When a circuit breaker opens, a roller on its main shaft strikes an oil damper. The roller's pin is to be designed.

- It spans two parallel arms, each 5 thick with a hole of 8, whose inner faces are 9 apart.
- The roller between them is 8 wide, with a bore of 8, and must turn freely.
- Peak force on the roller: 7.5 kN, from 165 bar under a 24 mm piston, at every opening, 10,000 times.
- The pin must stay in place under these blows, and come out for service without damage to the arms.
- It goes in from one side only; the other side can be reached with a small hand tool.
- 3,000 a year, indoors, lightly greased.

Blows of 7.5 kN on a short pin call for a hard skin and a tough core: 16MnCr5, turned and case-hardened. In double shear the 7.95 mm shank carries 7,500 / (2 × 49.6) = 76 MPa. Bending is worse. With the arms' middles 14 mm apart and the load spread over 8, the moment is 3,750 × (7 − 2) = 18.8 N m, or about 380 MPa.

The shank is 0.05 mm under the holes, so the pin slides in, and the roller turns on it.

A head of 13 mm, 2 thick, stops it on one side. On the other, a clip sits in a 6 mm groove that begins 19.45 mm from the head, 0.45 more than the arms span. The groove thus lies outside the loaded length. A 0.5 mm radius under the head avoids a sharp hardened corner.

The part in CadQuery (millimetres):

```python
"""Damper pin."""

import cadquery as cq

ARM_T = 5
LATCH_ARMS_X = (-92, -78)

CLIPS = {4: (9, 0.7), 6: (12, 0.7), 8: (16, 1), 9: (18.5, 1.1), 12: (23, 1.3)}  # DIN 6799, by groove: outside, thickness
GROOVES = {5: 4, 8: 6, 10: 8, 12: 9, 16: 12}  # by shaft
RUN = 0.05
ROOT_R = 0.5

PAWL_GRIP = LATCH_ARMS_X[1] + ARM_T - LATCH_ARMS_X[0] + 0.2
d = 8
grip = PAWL_GRIP
head = 2

# Head and shaft, with the root between them rounded
pin = (
    cq.Workplane("XY", origin=(0, 0, -head - ROOT_R / 2))
    .circle((d + 5) / 2)
    .extrude(head)
    .faces(">Z")
    .workplane()
    .circle((d - RUN) / 2)
    .extrude(grip + ROOT_R / 2)
    .edges("%CIRCLE")
    .edges(cq.selectors.RadiusNthSelector(0))
    .edges("<Z")
    .fillet(ROOT_R)
)

# The groove for the clip, and the end of the pin
pin = (
    pin.faces(">Z")
    .workplane()
    .circle(GROOVES[d] / 2)
    .extrude(CLIPS[GROOVES[d]][1] + 0.05)
    .faces(">Z")
    .workplane()
    .circle((d - RUN) / 2)
    .extrude(1.3)
)

pin = pin.faces("<Z or >Z").edges().chamfer(0.4)

result = pin
```
